Please design the collar that closes the top of a gripper's air cylinder round its rod and also clamps a bearing above. Heights are from the joint between cylinder block and housing, up positive. The block has a 20 mm bore, opened to 24 mm for the top 2 mm. The housing has an M26×1 thread 4.7 deep, a 25 mm run-out up to +6.25, then a 24 mm seat. In it the bearing's outer ring has its underside at +6.5. A 7 mm rod, made to 6.96, slides and turns on the axis. The piston rises to −7.0, and air enters through a 2.5 mm hole centred at −8.4. A shaft end reaches down to +1.0, with a nut 17.3 mm across corners. O-rings 17.5 × 1.5 and 7 × 1.5 are in stock. Air is at 8 bar; thrust on the bearing reaches 720 N downward. Block and housing must meet face to face. Yearly need: 800.

One turned piece can centre the block, seal the cylinder and clamp the bearing, so all its diameters are cut true to one axis. Aluminium 6061 is enough: at 5 N m the M26×1 thread clamps with about 5/(0.2 × 0.026) = 960 N, above the 720 N thrust.

The underside lies at −6.5, 0.5 mm above the piston's highest point and clear of the air hole. A 6 mm web holds both O-rings. The outer groove, 17.6 mm in diameter, gives 20% squeeze for a still joint. The inner one, 9.6 mm, gives about 12%, because the rod moves in it.

Above the web a 21 mm cup clears the shaft nut, and its rim presses on the bearing's outer ring only. The step under the 24 mm pilot stays 0.1 mm off the block's counterbore, so the block seats on the housing. Two 2 mm holes in the underside take a pin spanner.

CAD program (build123d, mm):

```python
"""Rod collar. Closes the cylinder round the rod, centres the block, and is screwed into the housing to clamp the lower bearing's outer ring.
The solid's z = 0 is the collar's underside, 6.5 below the joint of block and housing; up is positive.
BLOCK_H, Z_SEAM and Z_COLLAR count from the block's bottom face, JOURNAL_END and NUT_SEAT from Z_SEAM."""

from dataclasses import dataclass
from math import radians, tan
from build123d import *

DRILL_POINT = 140


@dataclass(frozen=True)
class Bore:
    """A drilled hole: tapped if it has a pitch; seat is a counterbore (diameter, depth), sink a 90 degree countersink."""
    d: float
    depth: float
    pitch: float = 0
    reamed: bool = False
    through: bool = False
    flat: bool = False
    seat: tuple = ()
    sink: float = 0

    @property
    def drill_d(self):
        return round(20 * (self.d - self.pitch - 0.1 * self.reamed)) / 20

    @property
    def drill_depth(self):
        return self.depth if self.through else self.depth + 1.55 * self.pitch + 0.6 * self.reamed


EDGE, LEAD_IN = 0.3, 0.5
FIT = 0.04  # play of pilots and slides
RING_GROOVE_W = 2
RING_GROOVE_DEPTH = 1.2
BLOCK_H = 43
Z_SEAM = 69.5
LOW_BEARING = (12, 24, 6, 15.8)
CYLINDER_D = 20
COLLAR_SEAT = 2
JOURNAL_END = 14
COLLAR_TAP = Bore(26, 4.7, 1, flat=True, sink=26.2)
NUT_SEAT = -JOURNAL_END - LOW_BEARING[2]
Z_COLLAR = 36.5
COLLAR_WEB = 6
COLLAR_CUP_D = 21
COLLAR_BORE = 7.2
COLLAR_PLAY = 0.1  # the block seats on the housing, not on the collar
COLLAR_STEP, COLLAR_H = BLOCK_H - COLLAR_SEAT + COLLAR_PLAY - Z_COLLAR, Z_SEAM + NUT_SEAT - Z_COLLAR
COLLAR_R, COLLAR_PILOT_R = (CYLINDER_D - FIT) / 2, (LOW_BEARING[1] - FIT) / 2
COLLAR_RING_Z, ROD_RING_Z, ROD_GROOVE_D = 2.4, 3, 9.6  # the rod's seal has 12% squeeze
COLLAR_THREAD, THREAD_CHAMFER = (6.7, 10.7), 0.7
SPANNER_HOLE, SPANNER_HOLES = Bore(2, 2), [(-6.8, 0), (6.8, 0)]
COLLAR_OUTSIDE = [(COLLAR_R - EDGE, 0), (COLLAR_R, LEAD_IN), (COLLAR_R, COLLAR_STEP), (COLLAR_PILOT_R - EDGE, COLLAR_STEP),
                  (COLLAR_PILOT_R, COLLAR_STEP + EDGE), (COLLAR_PILOT_R, COLLAR_THREAD[0]), (COLLAR_TAP.d / 2 - THREAD_CHAMFER, COLLAR_THREAD[0]),
                  (COLLAR_TAP.d / 2, COLLAR_THREAD[0] + THREAD_CHAMFER), (COLLAR_TAP.d / 2, COLLAR_THREAD[1] - THREAD_CHAMFER),
                  (COLLAR_TAP.d / 2 - THREAD_CHAMFER, COLLAR_THREAD[1]), (COLLAR_PILOT_R, COLLAR_THREAD[1]),
                  (COLLAR_PILOT_R, COLLAR_H - LEAD_IN), (COLLAR_PILOT_R - EDGE, COLLAR_H)]
COLLAR_INSIDE = [(COLLAR_BORE / 2, 0), (COLLAR_BORE / 2, COLLAR_WEB - LEAD_IN), (COLLAR_BORE / 2 + EDGE, COLLAR_WEB),
                 (COLLAR_CUP_D / 2, COLLAR_WEB), (COLLAR_CUP_D / 2, COLLAR_H)]
UP = (0, 0, 1)


def at(points, z):
    """Places in plan, raised to a height."""
    return [(x, y, z) for x, y in points]


def facing(point, way):
    """A place at that point, with its z axis along that way."""
    return Location(Plane(point, z_dir=way))


def turned(*profile):
    """A solid of revolution about z from corners (radius, height)."""
    with BuildPart(mode=Mode.PRIVATE) as body:
        with BuildSketch(Plane.XZ):
            with BuildLine():
                Polyline(*profile, close=True)
            make_face()
        revolve(axis=Axis.Z)
    return body.part


def ring(inner_d, outer_d, z0, z1, mode=Mode.ADD):
    """Adds or cuts a ring or disc about z."""
    add(turned((inner_d / 2, z0), (outer_d / 2, z0), (outer_d / 2, z1), (inner_d / 2, z1)), mode=mode)


def drill(bore, mouths, way):
    """Drills a hole at each mouth. Threads are plain, at the major diameter."""
    r, core = bore.d / 2, bore.drill_d / 2
    profile = [(r, 0)]
    if bore.seat:
        profile = [(bore.seat[0] / 2, 0), (bore.seat[0] / 2, bore.seat[1]), (r, bore.seat[1])]
    if bore.sink:
        cone, (seat_r, floor) = bore.sink / 2, profile[1] if bore.seat else (0, 0)
        seat = [(seat_r, cone - seat_r), (seat_r, floor), (cone - floor, floor)] if bore.seat else []
        profile = [(cone + 0.05, -0.05), *seat, (r, cone - r)]
    profile.append((r, bore.depth))
    if bore.drill_depth > bore.depth:
        profile += [(core, bore.depth), (core, bore.drill_depth)]
    point = 0 if bore.through or bore.flat else core / tan(radians(DRILL_POINT / 2))
    tool = turned((0, profile[0][1]), *profile, (0, bore.drill_depth + point))
    add([facing(mouth, way) * tool for mouth in mouths], mode=Mode.SUBTRACT)


half = RING_GROOVE_W / 2
with BuildPart() as collar:
    add(turned(*COLLAR_OUTSIDE, *reversed(COLLAR_INSIDE)))
    ring(CYLINDER_D - 2 * RING_GROOVE_DEPTH, CYLINDER_D, COLLAR_RING_Z - half, COLLAR_RING_Z + half, Mode.SUBTRACT)
    ring(0, ROD_GROOVE_D, ROD_RING_Z - half, ROD_RING_Z + half, Mode.SUBTRACT)
    drill(SPANNER_HOLE, at(SPANNER_HOLES, 0), UP)

result = collar.part
```
